A tabletop robot leans back on two folding front feet, and this piece joins one foot to the underside of its 8 mm plywood floor. The foot is 16 mm wide and turns on an M3 bolt 5.5 mm below the floor. It is 11 mm thick at the bolt and, from 5 mm below it, 6 mm thicker to the front; its tip, with a rubber pad, reaches 33 mm from the bolt. It stands square to the floor in use, with its pad 6 mm ahead of the bolt, carries up to 10 N, and folds 90° to the rear until it lies against the floor. It must not swing loose when the robot is lifted: a drag of 0.15 to 0.2 N m is wanted. With the foot folded, the robot rests in its transport case on a second rubber pad, 10 mm wide and 3 mm high, which this piece must carry lower than the folded foot, whose lowest point is 17 mm below the floor. Yearly need: 20.

The hinge has to stop the foot, brake it and take over its job in transit. It is one PETG print, built up from the face that meets the floor.

A fork with 4 mm cheeks holds the foot. A 4 mm wall closes the fork in front, and because the pad lies ahead of the bolt, the load presses the foot against that wall.

For the drag, a 1 mm slit cuts one cheek free of the front wall. The bolt can then bend this cheek on to the foot, which an unslit fork would resist.

Behind the fork the 4 mm base plate has a window 17 mm wide, and the foot folds through it up to the floor. Just past the window stands a pedestal 12 mm in diameter and 15 mm high for the transport pad, whose tip ends 1 mm below the folded foot. Three countersunk wood screws, two ahead of the fork and one behind the pedestal, hold the plate at both ends.

The part in build123d (millimetres):

```python
"""Foot hinge."""

from math import radians, tan
from build123d import *

DECK_TILT, WEDGE = 15, 7
WOOD_HEAD = 5
WOOD_CLEAR = 2.8
THIN_TAB = 4
M3_CLEAR = 3.4
BUMPER_D, BUMPER_HEIGHT = 10, 3
REAR_BUMPER_Y = 285
FOOT_WIDTH, FOOT_THICK, FOOT_LUG = 16, 11, 4
FOOT_TOE = 6  # the pad lies so far ahead of the pivot, so that the load presses the foot against the front wall
FOOT_Y = 36
FOOT_DROP = FOOT_THICK / 2
FOOT_LENGTH = (REAR_BUMPER_Y - FOOT_Y + FOOT_TOE) * tan(radians(DECK_TILT - WEDGE)) - FOOT_DROP
FOOT_HINGE_WIDTH = FOOT_WIDTH + 2 * FOOT_LUG
FOOT_HINGE_HOLES, FOOT_HINGE_DEPTH, PEDESTAL_Y, PEDESTAL_HEIGHT = ((-6, -14), (6, -14), (0, 52)), 10.5, 41, 15
FORK_SLIT = 1
HIGH = (Align.CENTER, Align.CENTER, Align.MAX)


def span(x, y, z, mode=Mode.ADD):
    """A block between the given limits."""
    with Locations((min(x), min(y), min(z))):
        Box(abs(x[1] - x[0]), abs(y[1] - y[0]), abs(z[1] - z[0]), align=Align.MIN, mode=mode)


def drill(places, d, depth):
    """Holes that go in along -z of each place."""
    with Locations(*places):
        Cylinder(d / 2, depth, align=HIGH, mode=Mode.SUBTRACT)


def countersink(places, depth):
    """Seats for 2.5 mm countersunk wood screws."""
    with Locations(*places):
        CounterSinkHole(WOOD_CLEAR / 2, WOOD_HEAD / 2 + 0.1, depth, counter_sink_angle=90)


UNDER = Rot(180, 0, 0)
TO_RIGHT = Rot(0, 90, 0)

half, stop = FOOT_HINGE_WIDTH / 2, -FOOT_THICK / 2
with BuildPart() as hinge:
    span((-half, half), (FOOT_HINGE_HOLES[0][1] - 5, FOOT_HINGE_HOLES[-1][1] + 5), (-THIN_TAB, 0))
    fillet(hinge.edges().filter_by(Axis.Z), 4)
    # fork, closed in front by the wall that the foot leans on
    span((-half, half), (stop - FOOT_LUG, -stop), (-FOOT_HINGE_DEPTH, -THIN_TAB))
    chamfer(hinge.edges().filter_by(Axis.X).group_by(Axis.Z)[0].sort_by(Axis.Y)[-1], 2.5)
    span((-FOOT_WIDTH / 2, FOOT_WIDTH / 2), (stop, -stop), (-FOOT_HINGE_DEPTH, 0), Mode.SUBTRACT)
    # a slit frees one cheek, so that the bolt squeezes the foot
    span((FOOT_WIDTH / 2, half), (stop - FORK_SLIT, stop), (-FOOT_HINGE_DEPTH, 0), Mode.SUBTRACT)
    # window that the foot folds into
    span((-FOOT_WIDTH / 2 - 0.5, FOOT_WIDTH / 2 + 0.5), (-stop, FOOT_LENGTH + BUMPER_HEIGHT + 1), (-THIN_TAB, 0), Mode.SUBTRACT)
    drill([Pos(half, 0, -FOOT_DROP) * TO_RIGHT], M3_CLEAR, FOOT_HINGE_WIDTH)
    # pedestal for the pad that the box stands on when the foot is folded
    with Locations((0, PEDESTAL_Y, 0)):
        Cylinder(BUMPER_D / 2 + 1, PEDESTAL_HEIGHT, align=HIGH)
    countersink([Pos(x, y, -THIN_TAB) * UNDER for x, y in FOOT_HINGE_HOLES], THIN_TAB)

result = hinge.part
```
